- 120,000 a year, twelve in each servo motor.
- Keeps a coil's enamelled wire off the steel of one stator slot.
- Slot, measured from the motor axis along the slot's centreline: flat floor at 25.3 mm, 8.8 mm wide; straight sides narrowing to 5.3 mm at 18.85 mm; then tooth shoes closing to a mouth 2.1 mm wide at 18.5 mm. Floor corners have a 0.5 mm radius.
- The core is 36.4 mm long, with a plastic insulator on each end face.
- A winding guide 1.4 mm wide travels through the mouth and must not catch.
- 60 V supply; class F winding, varnished after winding.

A thin film takes the least room from the copper. This one is 0.25 mm polyester, faced with fleece to suit class F and take up varnish. It is cut flat on a steel-rule die and folded hot, which is quick enough for 120,000 a year.

Four folds follow the slot: two at the floor and two at the tooth shoes. The outer floor corners match the steel's 0.5 mm radius, so the film lies flat against it.

The lips run 1.55 mm along the shoes, whose undersides are 1.66 mm long. They cover nearly all of the steel there but stop about 0.1 mm short of the mouth, out of the winding guide's way.

The liner is 37.6 mm long and stands 0.6 mm out of each end of the core. That covers the sharp end edges, where wire turning out of the slot would otherwise meet steel.

The part in CadQuery (millimetres):

```python
"""Slot liner."""

import math
import cadquery as cq

SHEET, SHEETS = 0.35, 104  # stacked to length, within half a sheet
SLOTS = 12
TOOTH_W, TOOTH_NECK_R, SLOT_FLOOR_R, SLOT_MOUTH, SLOT_LIP_R, SLOT_CORNER = 4.6, 18.9, 25.3, 2.1, 18.5, 0.5
LINER_T, LINER_PROUD, LINER_LIP = 0.25, 0.6, 1.55
STACK_L = SHEET * SHEETS


def polar(r, angle):
    return r * math.cos(math.radians(angle)), r * math.sin(math.radians(angle))


def turned_by(points, angle):
    c, s = polar(1, angle)
    return [(x * c - y * s, x * s + y * c, *rest) for x, y, *rest in points]


def lean(length, angle):
    return length * math.tan(math.radians(angle))


def prism(points, height):
    """The outline through the points, extruded; a point's third number is the radius of its corner."""
    body = cq.Workplane("XY").polyline([point[:2] for point in points]).close().extrude(height)
    for radius in sorted({point[2] for point in points if len(point) > 2}):
        spots = [point[:2] for point in points if point[2:] == (radius,)]
        body = (
            body.edges("|Z")
            .filter(lambda e: any(math.dist(e.Center().toTuple()[:2], spot) < 1e-5 for spot in spots))
            .fillet(radius)
        )
    return body


HALF_SLOT = 180 / SLOTS
SLOT_ROOT_R = (SLOT_FLOOR_R - TOOTH_W / 2 * math.sin(math.pi / SLOTS)) / math.cos(math.pi / SLOTS)  # along the tooth


def on_flank(r, off=0):
    """A point on the flank of the tooth below the slot that lies along +x, or so far off the flank."""
    return turned_by([(r, TOOTH_W / 2 + off)], -HALF_SLOT)[0]


SHOE_TIP = turned_by([(SLOT_LIP_R, -SLOT_MOUTH / 2)], HALF_SLOT)[0]  # where the slot's mouth begins, on the tooth that lies along +x
SHOE_ANGLE = math.degrees(math.atan2(SHOE_TIP[1] - TOOTH_W / 2, SHOE_TIP[0] - TOOTH_NECK_R))
LINER_FOLDS = (90 + HALF_SLOT, 180 - SHOE_ANGLE)  # at the slot's floor and at the tooth's shoe


def liner_side(off):
    """Half of the liner from the edge of its lip to the slot's floor, so far off the iron."""
    root, neck = [lean(off, fold / 2) for fold in LINER_FOLDS]
    (along, across), corner = polar(LINER_LIP - neck, SHOE_ANGLE), SLOT_CORNER - off
    return [
        on_flank(TOOTH_NECK_R + neck + along, off + across),
        (*on_flank(TOOTH_NECK_R + neck, off), corner),
        (*on_flank(SLOT_ROOT_R - root, off), corner),
    ]


outer, inner = [side + [(x, -y, *corner) for x, y, *corner in side[::-1]] for side in (liner_side(0), liner_side(LINER_T))]

result = prism(outer + inner[::-1], STACK_L + 2 * LINER_PROUD)
```
